Between an actuator's motor plate and its rear flange, both 145 mm high, this part encloses a belt drive and passes on the thrust, up to 2.46 kN either way. From the middle of the motor plate's 65 mm wide outline, the pulleys turn at y = -34.5 and y = 30.5 mm, the upper one adjustable by 1.5 mm; their rims are 45 mm across and the drive reaches 29 mm behind the plate. M4 screws pass from plate to flange at x = ±28, y = ±68 mm, and 4 mm dowels locate the plate at x = 14 and the flange at x = -14, both at y = ±68 mm. Two loose steel bars, 9.5 mm wide, lie upright in the plate's rear face at x = ±23.57 mm and must not fall out. Mounting screw heads beside it limit the width to 73 mm. The hall is dry and dusty; 500 a year.

A plain frame does all of this, since plate and flange close its two faces. It is milled from 6061-T6 flat bar and anodised; a casting die would have only 500 parts a year to pay for it.

The opening is 54 x 124 mm with 10 mm corners, which a stout cutter can reach through the depth. It leaves 4.5 mm beside the pulley rims. The side walls are then 5.5 mm thick and cover the outer 1.3 mm of each steel bar, so the bars stay in without parts of their own. The end walls are 10.5 mm thick and have room for the dowels, which are pressed into 3.98 mm holes from both faces.

The depth of 35 mm leaves 6 mm behind the drive. Push is no problem: 2,457 N on about 2,700 mm² of frame is 0.9 MPa, and its offset from the middle raises it to about 1.7 MPa at the lower end. Pull goes through the long M4 screws, which pass in 4.5 mm clearance holes.

The part in CadQuery (millimetres):

```python
"""Belt housing.

The origin is on the lower pulley's axis, 34.5 mm below the middle of the outline. y points up, and z from the rear flange (z = 0) to the motor plate.
"""

import math
import cadquery as cq

AXIS_Z = 38
CLEAR = {4: 4.5, 5: 5.5, 6: 6.6}  # ISO 273 medium
LEAD_IN = 0.5
EDGE = 0.3
DRILL_POINT = 118
DOWEL_D = 4
DOWEL_IN = 6
DOWEL_X = 14
DOWEL_PILOT = 3.8
DOWEL_GRIP = 0.02
CASE_W, CASE_H, CASE_R = 65, 145, 4
CASE_MID = CASE_H / 2 - AXIS_Z
CASE_SCREW_X, CASE_SCREW_Y = 56, 136
HOUSING_L = 35
ROOM_W, ROOM_H, ROOM_R = 54, 124, 10


def corners(width, height, mid=0):
    return [(x * width / 2, mid + y * height / 2) for x, y in ((1, 1), (-1, 1), (-1, -1), (1, -1))]


CASE_SCREWS = corners(CASE_SCREW_X, CASE_SCREW_Y, CASE_MID)
FRONT_DOWELS = [(DOWEL_X, CASE_MID + y * CASE_SCREW_Y / 2) for y in (1, -1)]
REAR_DOWELS = [(-x, y) for x, y in FRONT_DOWELS]


def half_section(*points):
    """The outline that a round piece is revolved from, through (diameter, z) points."""
    return cq.Workplane("XZ").polyline([(d / 2, z) for d, z in points]).close()


def point_of(d):
    """Length of a drill's point."""
    return d / 2 / math.tan(math.radians(DRILL_POINT / 2))


def stepped(d, depth, pilot, pilot_depth):
    """Cutter for a blind tapped or reamed hole with a chamfered mouth, down from z = 0."""
    return half_section((0, 0), (d + 2 * EDGE, 0), (d, -EDGE), (d, -depth), (pilot, -depth), (pilot, -pilot_depth),
                        (0, -pilot_depth - point_of(pilot))).revolve(360, (0, 0, 0), (0, 1, 0))


def reamed(d, depth):
    return stepped(d, depth, DOWEL_PILOT, depth + 1)


def rounded_block(width, height, radius):
    """Block as long as the housing, with rounded corners, about the middle of the outline."""
    return (
        cq.Workplane("XY", origin=(0, CASE_MID, 0))
        .box(width, height, HOUSING_L, centered=(True, True, False))
        .edges("|Z")
        .fillet(radius)
    )


dowel_hole = reamed(DOWEL_D - DOWEL_GRIP, DOWEL_IN + LEAD_IN)
rear_dowel_hole = dowel_hole.rotate((0, 0, 0), (1, 0, 0), 180)

screw_holes = cq.Workplane("XY").pushPoints(CASE_SCREWS).circle(CLEAR[4] / 2).extrude(HOUSING_L)
housing = rounded_block(CASE_W, CASE_H, CASE_R).cut(rounded_block(ROOM_W, ROOM_H, ROOM_R)).cut(screw_holes)
for x, y in FRONT_DOWELS:
    housing = housing.cut(dowel_hole.translate((x, y, HOUSING_L)))
for x, y in REAR_DOWELS:
    housing = housing.cut(rear_dowel_hole.translate((x, y, 0)))

result = housing
```
